We need two upright posts at the back of a wheeled frame, one at each end of the bay that holds a vacuum chamber. That makes 24 a year.

Take heights from the top of the flat floor plate, on which the post stands. The back top rail, 50 mm deep from front to back, covers the post's upper end; its underside is at 1,677 mm. A bed rail, 50 mm square, meets the post's side at 590 mm, centred on it, and carries the chamber. Bars of 20 mm for panel locks reach the post at 1,467 mm. Panels lie against the frame's back, so the post may not stand out behind the top rail.

If the high-vacuum pump seizes, the bed rail puts 15 kN downward on the post and bends it sideways with about 2 kN·m. The post stays in dry indoor air. There is no money for dedicated tooling.

A seized pump sets the section, because it both presses and bends the post. I take 50 x 50 x 5 mm box tube in S235, sawn to 1,677 mm, welded in and powder coated with the frame. Mild steel will do, since the post never meets vacuum.

Suppose all the bending goes into the part below the rail. Then 2,000,000/11,300 + 15,000/857 = 195 MPa, under the 235 MPa yield. A 3 mm wall would see about 280 MPa. The 50 mm width matches both rails, so the back faces lie flush for the panels.

Floor plate and top rail shut the tube at both ends. A 4 mm hole, 60 mm up, lets out the air that welding and the coating oven heat. It goes through the middle of the front wall, near the neutral axis of the rail's bending, so it costs almost no strength.

The model, in FreeCAD:

```python
"""Back post."""

import FreeCAD as App
import Part
from FreeCAD import Vector

TOP = 1850
DECK_Z = (118, 133)
DECK = DECK_Z[1]
TUBE, TUBE_WALL, TOP_RAIL = 50, 5, 40
VENT, VENT_AT = 4, 60  # in each tube that is welded shut


def pad(w, h, r, z0, z1):
    """A rectangular block with rounded corners."""
    block = Part.makeBox(w, h, z1 - z0, Vector(-w / 2, -h / 2, z0))
    corners = [e for e in block.Edges if e.BoundBox.ZLength > (z1 - z0) / 2]
    return block.makeFillet(r, corners)


def box_tube(w, h, wall, length):
    """Along z from 0."""
    outer = pad(w, h, 1.5 * wall, 0, length)
    inner = pad(w - 2 * wall, h - 2 * wall, 0.5 * wall, 0, length)
    return outer.cut(inner)


def post_tube():
    return box_tube(TUBE, TUBE, TUBE_WALL, TOP - TOP_RAIL - DECK)


blank = post_tube()
side = Vector(0, -1, 0)

vent = Part.makeCylinder(VENT / 2, TUBE, Vector(0, 0, VENT_AT), side)

result = blank.cut(vent)
Part.show(result)
```
